The underside of a robot's cast base is closed by a flat steel lid, 2 mm thick. Coolant can stand on the floor plate below it and must not reach the wiring inside.

Datum: the base's centre; diameters in mm.

- The lid is 211 across and lies in a recess of 212.
- A machined ledge carries it, from the recess wall in to a bore of 180.
- Twelve M4 screws on a 198 circle, the first at 15°.
- Closed, the gap between ledge and lid is to be 0.8.
- The lid carries nothing but its own weight.
- It is rarely opened, since the robot must be unbolted first, so the seal has to last without attention.
- Oil and water-based coolant. 200 robots a year, one each.

Standing coolant and years without care speak for solid rubber, and NBR resists oil. A 1 mm sheet squeezed to 0.8 mm gives up a fifth of its thickness.

The ring is a band 5 mm wide along the screw circle, 203 mm outside and 193 mm inside, with an eye 11 mm across round each screw. The eyes reach from 187 to 209 mm. The ledge goes in to 180 mm, so the rubber is backed by metal over its whole width and cannot curl into the opening. Each 4.5 mm hole keeps about 3 mm of rubber all round.

A plain ring 12.5 mm wide, without eyes, is too wide to be squeezed to 0.8 mm. Solid rubber must spread sideways, and a band that wide and thin, gripped by both faces, takes about 17 MPa even at 50 Shore A: 130 kN in all, or 11 kN a screw, where an M4 gives about 4 kN. It would yield some 0.07 mm instead of 0.2 mm, and the lid would bow and leave it almost unpressed midway between the screws, which stand 52 mm apart; coolant could creep in there. The 5 mm band, in NBR of 50 Shore A, takes about 3.3 MPa on 3400 mm²: 11 kN in all, or about 1 kN a screw. The lid then bows by some 0.08 mm, so the squeeze runs from about 0.24 mm at the screws to 0.16 mm midway.

The band follows the screw circle because along the lid's edge it would lie outside the screws: the lid would tip, and press the band's outer rim about 0.1 mm less than its inner one. The screws are tightened to 0.8 N·m only, which gives that 1 kN; an M4's full 4 kN would crush the eyes. Thread locker keeps them from working loose.

It is laser-cut from sheet. At 200 a year a cutting die would save little.

The part in CadQuery (millimetres):

```python
"""Bottom gasket."""

import cadquery as cq

GASKET = 1
CLEAR = {3: 3.4, 4: 4.5, 5: 5.5, 6: 6.6, 8: 9}
LID_RECESS = (212, 7)
BAND, EYE = 5, 11  # width of the band and diameter of its eyes: narrow, so that M4 screws can squeeze solid NBR of 50 Shore A


def make_bottom_gasket():
    """A band along the screw circle, with an eye round each screw."""
    circle = LID_RECESS[0] - 14
    lid_screws = cq.Workplane("XY").polarArray(circle / 2, 15, 360, 12)
    rim = cq.Workplane("XY").circle((circle + BAND) / 2).circle((circle - BAND) / 2).extrude(GASKET)
    rim = rim.union(lid_screws.circle(EYE / 2).extrude(GASKET))
    return rim.cut(cq.Workplane("XY").polarArray(circle / 2, 15, 360, 12).circle(CLEAR[4] / 2).extrude(GASKET))


result = make_bottom_gasket()
```
